On the front edge of a drone's lid, a sprung hook needs something to hold. The lid's edge is rounded to 28 mm, on a rim of about 180 mm radius; take the centre of that rounding as datum. The rim ends 7 mm below it. The hook is 6 mm wide and pivots 47 mm outward and 16.6 mm below the datum. Its tooth closes on an arc of 33.4 mm about that pivot, at a line leaning 28° from upright towards the lid, and reaches 3 mm across the line. Pressing the lid shut has to push the hook aside without a hand on it. The pull is up to 30 N, outdoors. Production is 200 a year.

Two things are asked: a firm edge for the tooth, and a slope that opens the hook as the lid comes down. Both stand on a plate that follows the rounded edge of the lid, a shape that would need a mould of its own; at 200 a year I print it in PA12.

The plate is 34 x 22 mm and 2.5 mm thick, with four 2.4 mm holes for screws. A rib 6 mm wide, as wide as the hook, rises from 2.5 mm above the rim to a nose of 1.5 mm radius. The nose's centre stands 6 mm off the lid and 31.9 mm from the pivot, so its top meets the tooth's arc. Because the ramp runs down from the nose to the lid, the 30 N goes into a root about 12 mm long, with little bending. A second short rib stands above the hook's head.

CAD program (FreeCAD, mm):

```python
"""Keeper, drawn where it sits: z runs up the lid's axis and x points to the front.

The centre of the edge's rounding, the datum, is at x = 154, z = 64. The band is the raised strip of the lid that the plate lies on.
"""

import math
import FreeCAD as App
import Part
from FreeCAD import Vector

CLEAR = {2.2: 2.4, 2.5: 2.9, 3: 3.4, 4: 4.5, 5: 5.3, 6: 6.4}  # clearance holes by thread
LID_R, LID_RIM, LID_TOP, LID_ROUND, LID_DRAFT = 181, 57, 89, 28, 5
BAND_RISE = 3
BAND_FLARE = 1.5
FITTING_T = 2.5
FITTING_CORNER = 4
LATCH_W, HOOK_W = 34, 6
KEEPER_ANGLE, KEEPER_H = 23, 22
KEEPER_SCREWS = [(y, KEEPER_ANGLE + a) for y in (-12.5, 12.5) for a in (-12, 12)]
NOSE_ANGLE, NOSE_OUT, NOSE_R = 20, 6, 1.5
RAMP_FOOT_Z, RIB_ANGLES = 59.5, (34, 43)  # the keeper's rib rises as a ramp to the nose, and runs on above the hook


def polar(r, angle):
    return Vector(r * math.cos(math.radians(angle)), 0, r * math.sin(math.radians(angle)))


def tan(angle):
    return math.tan(math.radians(angle))


LID_CORNER_R = LID_R - (LID_TOP - LID_RIM) * tan(LID_DRAFT)
BAND_CENTRE = Vector(LID_CORNER_R + BAND_FLARE - LID_ROUND * tan(45 - LID_DRAFT / 2), 0, LID_TOP + BAND_RISE - LID_ROUND)  # of its rounded edge
LID_SKIRT = LID_RIM - 10  # the form runs on below the rim


def dome(inset=0.0):
    """The lid's form at the band, with its seam at the back."""
    top = LID_TOP + BAND_RISE - inset
    corner = LID_CORNER_R + BAND_FLARE - inset * tan(45 - LID_DRAFT / 2)
    radius = LID_ROUND - inset
    axis_foot = Vector(0, 0, LID_SKIRT)
    skirt = Vector(corner + (top - LID_SKIRT) * tan(LID_DRAFT), 0, LID_SKIRT)
    low = BAND_CENTRE + polar(radius, LID_DRAFT)
    middle = BAND_CENTRE + polar(radius, (LID_DRAFT + 90) / 2)
    high = BAND_CENTRE + polar(radius, 90)
    axis_top = Vector(0, 0, top)
    section = Part.Wire([
        Part.LineSegment(axis_foot, skirt).toShape(),
        Part.LineSegment(skirt, low).toShape(),
        Part.Arc(low, middle, high).toShape(),
        Part.LineSegment(high, axis_top).toShape(),
        Part.LineSegment(axis_top, axis_foot).toShape(),
    ])
    solid = Part.Face(section).revolve(Vector(0, 0, 0), Vector(0, 0, 1), 360)
    return solid.rotated(Vector(0, 0, 0), Vector(0, 0, 1), 180)


def band_point(angle, out):
    return BAND_CENTRE + polar(LID_ROUND + out, angle)


def band_seat(y, angle):
    """Where a screw head bears on a fitting that follows the band's rounded edge."""
    at = band_point(angle, FITTING_T)
    turn = App.Rotation(Vector(0, 0, 1), math.degrees(math.asin(y / at.x)))
    tilt = App.Rotation(Vector(0, 1, 0), 90 - angle)
    return App.Placement(Vector(0, 0, 0), turn) * App.Placement(at, tilt)


NOSE = band_point(NOSE_ANGLE, NOSE_OUT)


def band_plate(width, height, angle, outer, seats, hole):
    """A plate that follows the band's rounded edge on its outside."""
    plate = Part.makeBox(height, width, 20, Vector(-height / 2, -width / 2, -19))
    plate = plate.makeFillet(FITTING_CORNER, [e for e in plate.Edges if e.BoundBox.ZLength > 1])
    plate = plate.transformed(band_seat(0, angle).toMatrix())
    plate = plate.common(dome(outer))
    drill = Part.makeCylinder(hole / 2, 28, Vector(0, 0, -14))
    return plate.cut([drill.transformed(seat.toMatrix()) for seat in seats])


def rib(*points):
    """A prism as wide as the hook, from points in the XZ plane."""
    side = Part.Face(Part.makePolygon(list(points) + [points[0]]))
    side.translate(Vector(0, -HOOK_W / 2, 0))
    return side.extrude(Vector(0, HOOK_W, 0))


foot = Vector(LID_CORNER_R + BAND_FLARE + (LID_TOP + BAND_RISE - RAMP_FOOT_Z) * tan(LID_DRAFT), 0, RAMP_FOOT_Z)
start, end = RIB_ANGLES

plate = band_plate(LATCH_W, KEEPER_H, KEEPER_ANGLE, -FITTING_T, [band_seat(y, angle) for y, angle in KEEPER_SCREWS], CLEAR[2.2])
nose = Part.makeCylinder(NOSE_R, HOOK_W, NOSE + Vector(0, HOOK_W / 2, 0), Vector(0, -1, 0))
ramp = rib(
    NOSE + polar(NOSE_R, 150),
    band_point(NOSE_ANGLE - 4, -1),
    foot - Vector(1, 0, 0),
    foot + Vector(1, 0, 0),
    NOSE + polar(NOSE_R, -13),
)
upper_rib = rib(
    band_point(start, 1),
    band_point(start, NOSE_OUT + NOSE_R),
    band_point(end, FITTING_T + 1),
    band_point(end, 1),
)
hook = ramp.fuse(nose).removeSplitter()
keeper = plate.multiFuse([hook, upper_rib]).cut(dome()).removeSplitter()

result = keeper
Part.show(result)
```
